- First reduction of a toy's leg drive: one turn of the motor must move the wheel by one tooth.
- Motor shaft: 1.5 mm, knurled, standing 8.2 mm out of the motor's face. A bearing boss takes up the first 1.2 mm.
- Wheel: PA6, 20 teeth, module 0.4, pressure angle 20°, 2.4 mm wide, tips 8.7 mm across. Its axis crosses the shaft at right angles, 6.3 mm away and 4.7 mm ahead of the motor's face.
- Up to 7,500 rpm, both ways; the motor stalls at 1.5 mN m.
- The wheel must not be able to drive the motor when a child pushes the legs. That push puts about 5 N along the shaft.
- 200,000 a year, greased, indoors.

One tooth per turn means a single start. The 6.3 mm centre distance less the wheel's 4 mm pitch radius leaves a pitch radius of 2.3 mm. The lead is π × 0.4 = 1.26 mm, which is a lead angle of 5°. The thread alone holds that only if its friction is above tan 5° × cos 20° = 0.08. Acetal on PA6 gives about 0.1 to 0.2 dry, but grease can take it down to 0.05. The 5 N would then turn the shaft with 5 × 2.3 × (0.087 − 0.053) = 0.4 mN m, and only the motor's own drag would resist. So it is not yet sure that the legs cannot turn the motor: push them in a greased drive, with the motor off, before the mould is cut. If the shaft turns, worm and wheel must both change to module 0.3, with a pitch radius of 2.7 mm on the worm and the wheel's axis 5.7 mm from the shaft. The smaller wheel raises the push to 6.7 N, but that turns the shaft with only 6.7 × 2.7 × (0.0556 − 0.0532) = 0.04 mN m, less than such a motor's own drag of about 0.1 mN m. Push the legs again to prove it. The worm can't grow much more: its tips then reach 2.97 mm from the shaft's axis, and the crank gear runs 3.3 mm beside it.

I mould it in acetal, which slides well on the PA6 wheel. The mould parts along the axis, so nothing has to be unscrewed, and a slide pin forms the bore. That bore is 1.46 mm, a press on the 1.5 mm shaft, and needs no key at 1.5 mN m.

The wheel's tips cut a chord of about 4.8 mm in the thread. A length of 6.3 mm covers it at both ends, finishes level with the shaft's end, and stays 0.7 mm off the motor's boss.

The model, in CadQuery:

```python
"""Worm. One start, right hand; a groove lies on +x at z = 0, which is the end toward the motor, 1.9 mm ahead of the motor's face."""

import math
import cadquery as cq

KNURLED = 0.04
LEAD_IN = 0.3
MOTOR_SHAFT_D = 1.5
WORM_M = 0.4
WORM_R = 2.3
WORM_L = 6.3
BACKLASH = 0.12


def tan(degrees):
    return math.tan(math.radians(degrees))


def bore(length, d):
    """A hole with a lead-in at its mouth."""
    outline = [(0, -0.1), (d / 2 + LEAD_IN + 0.1, -0.1), (d / 2, LEAD_IN), (d / 2, length), (0, length)]
    return cq.Workplane("XZ").polyline(outline).close().revolve(360, (0, 0), (0, 1))


lead, tip, root = math.pi * WORM_M, WORM_R + 0.9 * WORM_M, WORM_R - 1.2 * WORM_M
half = lambda r: lead / 4 + BACKLASH / 2 + (r - WORM_R) * tan(20)
section = [(r, way * half(r)) for r, way in ((root, -1), (tip + 0.1, -1), (tip + 0.1, 1), (root, 1))]
helix = cq.Workplane(obj=cq.Wire.makeHelix(lead, lead, WORM_R))
groove = cq.Workplane("XZ").polyline(section).close().sweep(helix, isFrenet=True, transition="transformed", clean=False)

worm = cq.Workplane("XY").circle(tip).extrude(WORM_L).rotate((0, 0, 0), (0, 0, 1), 90)
worm = worm.cut(bore(WORM_L + 1, MOTOR_SHAFT_D - KNURLED))
for k in range(-1, math.ceil(WORM_L / lead) + 1):
    worm = worm.cut(groove.translate((0, 0, k * lead)), clean=False)

result = worm
```
